On the side of a hand orthosis, a 28 mm disc swings with the thumb. This part sits on the disc and holds the pivot of the thumb's lever, at a distance the therapist can set.

The disc has a keyway 12.35 mm wide and 0.8 mm deep. At its centre is an M3 thread, 8 mm long, for an M3 x 8 button screw with a head of 5.7 x 1.65 mm. From the keyway's floor, the pivot pin (2.98 mm) is 11 mm up, and must be settable from 10 to 25 mm ahead of the screw. The lever's hub with bushes is 5.4 mm wide. Its heel needs a stop 8 mm below the pin, 4.5 to 7 mm behind it. Folded down by 99 degrees from there, the lever needs a second stop, 8 mm below the pin and 5 mm ahead of it. The lever swings low over the screw, which must stay reachable with a straight key when the lever is folded down.

Pull: 25 N from a cord, 40 N from a cramped thumb. 150 a year.

The lever sweeps the space above the screw, so a knob or a raised head would be in its way. The screw's head is sunk in a channel instead, 6 mm wide, with its floor 1.5 mm above the sole. The head's top then stands only 3.15 mm up. A slot of 18 x 3.3 mm in that floor gives an M3 screw 15 mm of travel.

The body is 34 mm long and 12 mm wide, so the disc's keyway guides it and one screw is enough. At the front, two cheeks of 3.2 mm hold the pin, with a 5.6 mm gap for the hub. The fork's floor is 3 mm thick, which puts the heel's stop 8 mm below the pin. The floor's front edge stops the folded lever.

It is milled from 6061-T6 bar: thin floors next to a reamed pivot bore need a metal that stays put under the clamp. Anodising keeps sweat off it.

The part in build123d (millimetres):

```python
"""Thumb slider. The origin is on the sole, right under the pivot pin; x runs backward, toward the clamp screw."""

from math import acos, cos, sin
from build123d import *

LEAD_IN = 0.3
SEAT_SPARE = 0.7
SLIDER_W = 12
SLIDER_T = 5
THUMB_SLIDER_L = 29
PIVOT_Z, PIVOT_D, CHEEK_R, BLEND_X, BLEND_R = 11, 3, 5, 13, 6
FORK_W = 5.6
FORK_END = 15
THUMB_SLOT_W, THUMB_TRAVEL, THUMB_FLOOR, CHANNEL_W, CHANNEL_FLOOR = 3.3, (10, 25), 3, 6, 1.5


def rounded(corners):
    """A polygon with its own radius at each corner."""
    with BuildSketch() as outline:
        Polygon(*[corner[:2] for corner in corners], align=None)
        for x, y, radius in corners:
            if radius:
                fillet(outline.vertices().sort_by_distance((x, y, 0))[0], radius)
    return outline.sketch


def both_sides(half):
    return [(x, -y, r) for x, y, r in half] + half[::-1]


def turned(corners):
    """A round piece about z from its half section (radius, z)."""
    with BuildPart() as piece:
        with BuildSketch(Plane.XZ):
            Polygon(*corners, align=None)
        revolve(axis=Axis.Z)
    return piece.part


def seat_bore(diameter, shank):
    """A bore with a lead-in at its mouth."""
    return turned([(0, 0), (diameter / 2 + LEAD_IN, 0), (diameter / 2, LEAD_IN), (diameter / 2, shank + SEAT_SPARE), (0, shank + SEAT_SPARE)])


def slider_outline(length):
    return rounded(both_sides([(-CHEEK_R, SLIDER_W / 2, 0.5), (length, SLIDER_W / 2, SLIDER_W / 2 - 0.2)]))


CHEEK_SLOPE = acos((CHEEK_R + BLEND_R) / BLEND_X)


def fork(end, floor):
    """The room between the cheeks, open to the front."""
    with BuildPart() as room:
        with BuildSketch(Plane.XY.offset(floor)):
            with Locations((end - 15, 0)):
                SlotOverall(30, FORK_W)
        extrude(amount=20)
    return room.part


def slider_body(length, floor):
    """The strip with its fork and pivot hole."""
    way = Vector(cos(CHEEK_SLOPE), sin(CHEEK_SLOPE))
    crest, hollow = Vector(0, PIVOT_Z) + way * CHEEK_R, Vector(BLEND_X, SLIDER_T + BLEND_R) - way * BLEND_R
    with BuildPart() as slider:
        with BuildSketch(Plane.XZ):
            with BuildLine():
                Polyline((BLEND_X, SLIDER_T), (length, SLIDER_T), (length, 0), (-CHEEK_R, 0), (-CHEEK_R, PIVOT_Z))
                ThreePointArc((-CHEEK_R, PIVOT_Z), (0, PIVOT_Z + CHEEK_R), crest)
                Line(crest, hollow)
                RadiusArc(hollow, (BLEND_X, SLIDER_T), -BLEND_R)
            make_face()
        extrude(amount=SLIDER_W, both=True)
        extrude(slider_outline(length), amount=20, dir=(0, 0, 1), mode=Mode.INTERSECT)
        add(fork(FORK_END, floor), mode=Mode.SUBTRACT)
        with Locations(Pos(0, -SLIDER_W / 2, PIVOT_Z) * Rot(X=-90)):
            add(seat_bore(PIVOT_D, SLIDER_W), mode=Mode.SUBTRACT)
    return slider.part


THUMB_SLOT_X = (THUMB_TRAVEL[0] - 1.5, THUMB_TRAVEL[1] + 1.5)
CHANNEL_X = (THUMB_TRAVEL[0] - CHANNEL_W / 2, THUMB_TRAVEL[1] + CHANNEL_W / 2)

with BuildPart() as slider:
    add(slider_body(THUMB_SLIDER_L, THUMB_FLOOR))
    for (front, rear), width, floor in ((CHANNEL_X, CHANNEL_W, CHANNEL_FLOOR), (THUMB_SLOT_X, THUMB_SLOT_W, 0)):
        with BuildSketch(Plane.XY.offset(floor)):
            with Locations(((front + rear) / 2, 0)):
                SlotOverall(rear - front, width)
        extrude(amount=20, mode=Mode.SUBTRACT)

result = slider.part
```
